We need the block that ends a sliding door's travel: four per wardrobe, 80,000 a year. Datum: the axle of the resting roller, 26 mm in diameter; lengths run outward along the track.

The track is a gutter of 5 mm radius, 13 wide overall. Its bottom is 13 below the axle and its rims 9 below. M4 threads are in its floor at 52 and 73; the rail ends at 84.

A rubber buffer fills the length from 13 to 35. Its T-shaped tail must be held: neck 4 wide and 3.2 long, head 7.6 wide and 3 thick, 25.8 high from the rims up. A flat spring leaf, 14 wide and 1.5 thick, is clamped on top, its underside 17 above the axle, by the same M4 × 40 screws.

In a slam the roller pushes with about 1400 N at axle height.

The rail below and the spring above close the height, so the buffer can simply slide in from underneath through an upright T-slot with 0.2 mm of play. Once the block is screwed down, the tail can't leave.

The block is moulded in acetal, 43 mm long and 26 mm high, and as wide as the track. Two pockets from above keep it from being one thick lump, and leave solid columns round the screws. Everything has draft along one direction, so the mould needs no slides.

The foot rests on the gutter's rims. Under each screw a short keel fills the gutter to its bottom, so that the screw clamps on solid plastic and the block can't shift sideways.

A slam tips the block about its outer foot: 1400 N × 9 mm. The inner screw, 26 mm from that edge, holds it with about 490 N.

The part in FreeCAD (millimetres):

```python
"""End stop. The origin is the middle of the roller at rest. The buffer slides in from below, and lies between rail and catch spring."""

import math

import FreeCAD as App
import Part
from FreeCAD import Vector

WOOD_CLEAR_D = 4.5
DRAFT = 1
TRACK_W = 13
GUTTER_R = 5
GUTTER_DEEP = 4
TYRE_R = 13
BUFFER_L = 22
BUFFER_PLAY = 0.2
TAIL_NECK, TAIL_W, TAIL_T = 4, 7.6, 3  # the buffer's T-shaped tail
STOP_L = 43
STOP_WALL = 2
STOP_FLOOR = 2.5
STOP_BOSS = 8
STOP_SCREWS = (52, 73)
STOP_FOOT, STOP_TOP = GUTTER_DEEP - TYRE_R, 17  # from the axle
STOP_NOSE = TYRE_R + BUFFER_L
STOP_POCKETS = [(STOP_NOSE + 3 * TAIL_T, STOP_SCREWS[0] - STOP_BOSS / 2), (STOP_SCREWS[0] + STOP_BOSS / 2, STOP_SCREWS[1] - STOP_BOSS / 2)]


def drafted_block(start, end, width, radius, depth):
    """A block with rounded corners that narrows downwards from the rim."""
    x0, x1 = start + radius, end - radius
    y = width / 2 - radius
    centres = [(x1, y), (x0, y), (x0, -y), (x1, -y)]
    sections = []
    for z, r in (
        (STOP_TOP, radius),
        (STOP_TOP - depth, radius - depth * math.tan(math.radians(DRAFT))),
    ):
        arcs = [
            Part.makeCircle(r, Vector(cx, cy, z), Vector(0, 0, 1), 90 * i, 90 * (i + 1))
            for i, (cx, cy) in enumerate(centres)
        ]
        edges = []
        for i, arc in enumerate(arcs):
            edges.append(Part.makeLine(arcs[i - 1].Vertexes[-1].Point, arc.Vertexes[0].Point))
            edges.append(arc)
        sections.append(Part.Wire(edges))
    return Part.makeLoft(sections, True, True)


def tail_slot(x, length, width, spread_x, spread_y):
    """A rectangular slot that widens downwards from the rim."""
    sections = []
    for z, dx, dy in (
        (STOP_TOP, length / 2, width / 2),
        (-STOP_TOP, length / 2 + spread_x, width / 2 + spread_y),
    ):
        corners = [
            Vector(x - dx, -dy, z),
            Vector(x + dx, -dy, z),
            Vector(x + dx, dy, z),
            Vector(x - dx, dy, z),
        ]
        sections.append(Part.makePolygon(corners + corners[:1]))
    return Part.makeLoft(sections, True, True)


gutter = Part.makeCylinder(
    GUTTER_R, STOP_L, Vector(STOP_NOSE, 0, GUTTER_R - TYRE_R), Vector(1, 0, 0)
)
keel = [
    Part.makeCone(
        STOP_BOSS / 2,
        STOP_BOSS / 2 - GUTTER_R * math.tan(math.radians(DRAFT)),
        GUTTER_R,
        Vector(x, 0, STOP_FOOT),
        Vector(0, 0, -1),
    ).common(gutter)
    for x in STOP_SCREWS
]

stop = drafted_block(STOP_NOSE, STOP_NOSE + STOP_L, TRACK_W, 1.5, STOP_TOP - STOP_FOOT)
for start, end in STOP_POCKETS:
    stop = stop.cut(
        drafted_block(start, end, TRACK_W - 2 * STOP_WALL, 1, STOP_TOP - STOP_FOOT - STOP_FLOOR)
    )
stop = stop.fuse(keel)

# The plan of the buffer's tail, with play all round
spread = 2 * STOP_TOP * math.tan(math.radians(DRAFT / 2))
neck = tail_slot(
    STOP_NOSE, 2 * TAIL_T + 2 * BUFFER_PLAY, TAIL_NECK + 2 * BUFFER_PLAY, 0, spread
)
tail = tail_slot(
    STOP_NOSE + 1.5 * TAIL_T + BUFFER_PLAY,
    TAIL_T + 2 * BUFFER_PLAY,
    TAIL_W + 2 * BUFFER_PLAY,
    spread,
    spread,
)
stop = stop.cut(neck).cut(tail)

screw_holes = [
    Part.makeCone(
        WOOD_CLEAR_D / 2,
        WOOD_CLEAR_D / 2 + (TYRE_R + STOP_TOP) * math.tan(math.radians(DRAFT / 2)),
        TYRE_R + STOP_TOP,
        Vector(x, 0, -TYRE_R),
    )
    for x in STOP_SCREWS
]

result = stop.cut(screw_holes).removeSplitter()
Part.show(result)
```
